Stacked to 14 mm, these pieces form the core of a brushless motor: twelve teeth round a ten-pole rotor 38 mm across, which puts about 0.5 T into the air gap at up to 3,000 rpm. About the rotor's axis, the core must hold in an aluminium case bored to 68 mm, also at 90 °C, with a keyway at least 3.4 mm wide that reaches at least 35.6 mm radius, and must take 0.24 N m; a plastic insulator locates on it with a 1.4 mm peg at 31.7 mm radius, 165° from the keyway. Each tooth gets 30 turns of wire 0.7 mm thick over 0.8 mm of insulation, laid by a needle 2 mm wide, and 840,000 pieces are needed a year.

Ten poles at 3,000 rpm reverse the field 500 times a second, so the core is built of thin sheets: 28 of 0.5 mm M400-50A, stamped in a progressive die. Six half-sheared pegs, 0.25 mm high, lock each sheet into the one before, and hold the stack in one piece as it leaves the die. With pegs on every sheet, though, the first of each stack would also lock into the last of the stack before, and the stacks would not part. So the die pierces every 28th sheet with six 1.4 mm holes right through, in place of the pegs and their pits, and the next sheet's pegs grip in these holes. The program builds this first sheet too; its result is one of the other 27.

The bore is 38.8 mm, for an air gap of 0.4 mm. Each tooth gathers the field of a 10.2 mm pitch into 4 mm of width, so it carries about 0.5 × 10.2 / 4 = 1.3 T. The yoke takes half of that flux and is 3 mm deep at its thinnest. The slot mouth is 2.6 mm, which lets the 2 mm needle through.

The rim is 68.11 mm, so the warmed case shrinks onto it. A key 3 mm wide stands out to 35.2 mm radius and takes the torque if the hot case loosens. A 1.6 mm hole receives the insulator's peg.

The part in build123d (millimetres):

```python
"""Stator lamination."""

from math import cos, radians, sin
from build123d import *

STATOR_PRESS = 0.11  # 0.055 to 0.165, so that the hot case still grips; the key takes the torque as well
MAGNET_D = 38
TEETH = 12
TOOTH_PITCH = 360 / TEETH
STATOR_D = 68
AIR_GAP = 0.4
STATOR_BORE = MAGNET_D + 2 * AIR_GAP
SHEET_T = 0.5
TOOTH_W = 4
SHOE_BACK = 20.5
YOKE_INSIDE = 30
SLOT_MOUTH = 2.6
SLOT_CORNER_R = 0.3
KEY_W = 3
KEY_H = 1.2
INTERLOCKS = 6
INTERLOCK_D = 1.4
INTERLOCK_H = 0.25
INTERLOCK_R = 32.1
INTERLOCK_PRESS = 0.02
INDEX_D = 1.6  # hole for the rear insulator's peg
INDEX_R = 31.7
INDEX_ANGLE = 165
FROM_ABOVE = (Align.CENTER, Align.CENTER, Align.MAX)


def polar(r, angle):
    return r * cos(radians(angle)), r * sin(radians(angle))


def slot_wall(inset, half_mouth=SLOT_MOUTH / 2):
    """Corners of the slot that lies on +x, from one side of its mouth round to the other."""
    half = TOOTH_PITCH / 2
    shoe, yoke, flank = SHOE_BACK + inset, YOKE_INSIDE - inset, TOOTH_W / 2 + inset
    mouth = ((shoe - half_mouth * sin(radians(half))) / cos(radians(half)), half_mouth)
    side = [mouth, *[tuple(Vector(u, -flank).rotate(Axis.Z, half))[:2] for u in (shoe, yoke)]]
    return [*side, (yoke / cos(radians(half)), 0), *[(x, -y) for x, y in reversed(side)]]


def slot_outline(inset):
    """The slot with its mouth, which opens into the bore."""
    into_bore = STATOR_BORE / 2 - 1
    return [(into_bore, SLOT_MOUTH / 2), *slot_wall(inset), (into_bore, -SLOT_MOUTH / 2)]


LAMINATION_D = STATOR_D + STATOR_PRESS
INTERLOCK_PLACES = [polar(INTERLOCK_R, TOOTH_PITCH / 2 + 360 / INTERLOCKS * k) for k in range(INTERLOCKS)]

with BuildPart() as blank:
    with BuildSketch():
        with BuildSketch(mode=Mode.PRIVATE) as key:
            Rectangle(STATOR_D / 2 + KEY_H, KEY_W, align=(Align.MIN, Align.CENTER))
            fillet(key.vertices().group_by(Axis.X)[-1], SLOT_CORNER_R)
        add(key.sketch)
        Circle(LAMINATION_D / 2)
        Circle(STATOR_BORE / 2, mode=Mode.SUBTRACT)
        with BuildSketch(mode=Mode.PRIVATE) as slot:
            Polygon(*slot_outline(0), align=None)
            fillet(slot.vertices().sort_by(Axis.X)[2:], SLOT_CORNER_R)
        with PolarLocations(0, TEETH):
            add(slot.sketch, mode=Mode.SUBTRACT)
        with Locations(polar(INDEX_R, INDEX_ANGLE)):
            Circle(INDEX_D / 2, mode=Mode.SUBTRACT)
    extrude(amount=SHEET_T)

# Every 28th sheet is the first of a stack: holes right through, so that it doesn't lock into the stack before
with BuildPart() as first_sheet:
    add(blank.part)
    with Locations(INTERLOCK_PLACES):
        Hole(INTERLOCK_D / 2)

# The other 27 sheets
with BuildPart() as lamination:
    add(blank.part)
    # Half-sheared interlocks: the pegs of each sheet are pressed into the pits of the one before
    with Locations(INTERLOCK_PLACES):
        Cylinder((INTERLOCK_D + INTERLOCK_PRESS) / 2, INTERLOCK_H, align=FROM_ABOVE)
    with Locations(*[(x, y, SHEET_T) for x, y in INTERLOCK_PLACES]):
        Hole(INTERLOCK_D / 2, INTERLOCK_H)

result = lamination.part
```
